This part joins five air connections inside a pump unit's case. Datum: where the hose's axis meets the block's main line; x points into the case, square to its end wall, and z up along that wall, which leans 2.5° outward toward its top.
- Case end wall: inner face at x = -6.8, 2 mm thick. The hose socket's M5 stem, 6.4 long and coated with sealant, comes through it at y = z = 0 and must draw the block tight.
- Relief valve: M5 stem with a sealing lip, 4.4 long, entering from the -y side.
- Vent valve: M5 stem with a sealing lip, 4.4 long, body 10 across and 13 long, hanging below. The case floor is at z = -24.
- Two silicone tubes, 5 x 3 mm, leave toward +x from the +y half.
- Two lid fingers press down at y = -5.8 and 9, with hollows of 4 mm radius.
- Air: +100 to -60 kPa.
- 30,000 a year.

The lid's hollow fingers suggest a round rail, 8 mm across and 23 long, with a blind 4 mm bore. A 9 mm boss reaches the end wall, so the hose socket clamps the block against it. A second boss drops 10 mm, which leaves the lowest edge of the hanging vent valve about 0.8 mm above the floor, as it leans with the wall.

Pressure pushes on a valve, even over a boss's whole 9 mm face, with only 0.1 x 63.6 = 6.4 N. The hose socket's thread also carries the clamping and any tug on the hose: 100 N on 4 mm of thread shears 0.75 x π x 5 x 4 = 47 mm² at 2.1 N/mm², about a tenth of what ABS bears, so ABS threads will do. They are tapped 5 mm deep after moulding, 0.6 more than the valve stems need. The wall round the thread is about 2 mm in the bosses and 1.5 in the rail's end.

The two barbs have a 3.8 mm crest and stand 6.5 mm apart; a 5 mm tube swells to about 5.5 over them, so neighbours clear. The mould parts through the axes, and slides core all passages but the vent valve's.

CAD program (CadQuery, mm):

```python
"""Air block. Joins two tubes, the relief valve, the vent valve and the hose socket."""

import math
import cadquery as cq

DRAFT = 1
BARB = (4.5, 4.9, 2.5, 7.5)  # for tube of 4 mm bore
SMALL_BARB = (3.4, 3.8, 1.5, 6)  # for tube of 3 mm bore
RAIL_D = 8
UNIT_L = 108
WALL = 2
TUB_DRAFT = 2.5
RIM_Z = 42.5
RIM_PROUD = 0.5
AIR_X, AIR_Z, AIR_SPAN, AIR_BARBS, AIR_BORE = -44, 27.5, (-7.5, 15.5), (6, 12.5), 4
STEM_D = 5
TAPPING_D = 4.2
TAPPED_L = 5
DRILLED_L = 6.2
PORT_D = 9
VENT_Y = -1
VENT_DROP = 10


def turned(points, plane="XY"):
    """A solid of revolution from (along, radius) points: about x, or on ZX about z."""
    return cq.Workplane(plane).polyline(points).close().revolve(360, (0, 0, 0), (1, 0, 0))


def barb(size=BARB, root=0.0):
    """A hose barb along +x, which reaches back by root into what carries it."""
    stem, crest, _, length = size
    return turned([(-root, 0), (-root, stem / 2), (length - 3.5, stem / 2), (length - 3, crest / 2), (length, stem / 2 - 0.1), (length, 0)])


def airway(d, start, end, slope=0.01):
    """A cored passage along x, which narrows a little from start to end."""
    return turned([(start, 0), (start, d / 2), (end, d / 2 - abs(end - start) * slope), (end, 0)])


def post(d, start, end, taper=DRAFT):
    """A round boss or hole along z, d across at start, which narrows toward end."""
    return turned([(start, 0), (start, d / 2), (end, d / 2 - abs(end - start) * math.tan(math.radians(taper))), (end, 0)], "ZX")


def wall_x(z):
    """The outside of the case's end wall at a height. Both, like AIR_X and AIR_Z, are measured from the middle of the pump unit's underside."""
    return -UNIT_L / 2 + RIM_PROUD + (RIM_Z - z) * math.tan(math.radians(TUB_DRAFT))


AIR_REACH = (AIR_X - wall_x(AIR_Z) - WALL) * math.cos(math.radians(TUB_DRAFT))  # the air block stands square to the drafted wall
TAPPED_PORTS = [((-AIR_REACH, 0, 0), (1, 0, 0)), ((0, AIR_SPAN[0], 0), (0, 1, 0)), ((0, VENT_Y, -VENT_DROP), (0, 0, 1))]  # hose socket, relief valve, vent valve

block = (
    cq.Workplane("XZ", origin=(0, AIR_SPAN[1], 0))
    .circle(RAIL_D / 2)
    .extrude(AIR_SPAN[1] - AIR_SPAN[0])
    .union(airway(PORT_D, 0, -AIR_REACH, 0))
    .union(post(PORT_D + 0.4, 0, -VENT_DROP).translate((0, VENT_Y, 0)))
)
for y in AIR_BARBS:
    block = block.union(barb(SMALL_BARB, 2).translate((RAIL_D / 2, y, 0)))

block = block.cut(airway(AIR_BORE, AIR_SPAN[0], AIR_SPAN[1] - 1.5).rotate((0, 0, 0), (0, 0, 1), 90))
for y in AIR_BARBS:
    block = block.cut(airway(SMALL_BARB[2], RAIL_D / 2 + SMALL_BARB[3], 0).translate((0, y, 0)))
block = block.cut(airway(AIR_BORE - 0.8, -AIR_REACH, 0))
block = block.cut(post(BARB[2], -VENT_DROP, 0).translate((0, VENT_Y, 0)))

tapping = (
    turned([(0, 0), (0, STEM_D / 2), (TAPPED_L, STEM_D / 2), (TAPPED_L, TAPPING_D / 2), (DRILLED_L, TAPPING_D / 2), (DRILLED_L + 0.3 * TAPPING_D, 0)], "ZX")
    .rotate((0, 0, 0), (0, 0, 1), 90)
    .val()
)
for at, along in TAPPED_PORTS:
    block = block.cut(cq.Workplane(obj=tapping.moved(cq.Location(cq.Plane(origin=at, normal=along)))))

result = block
```
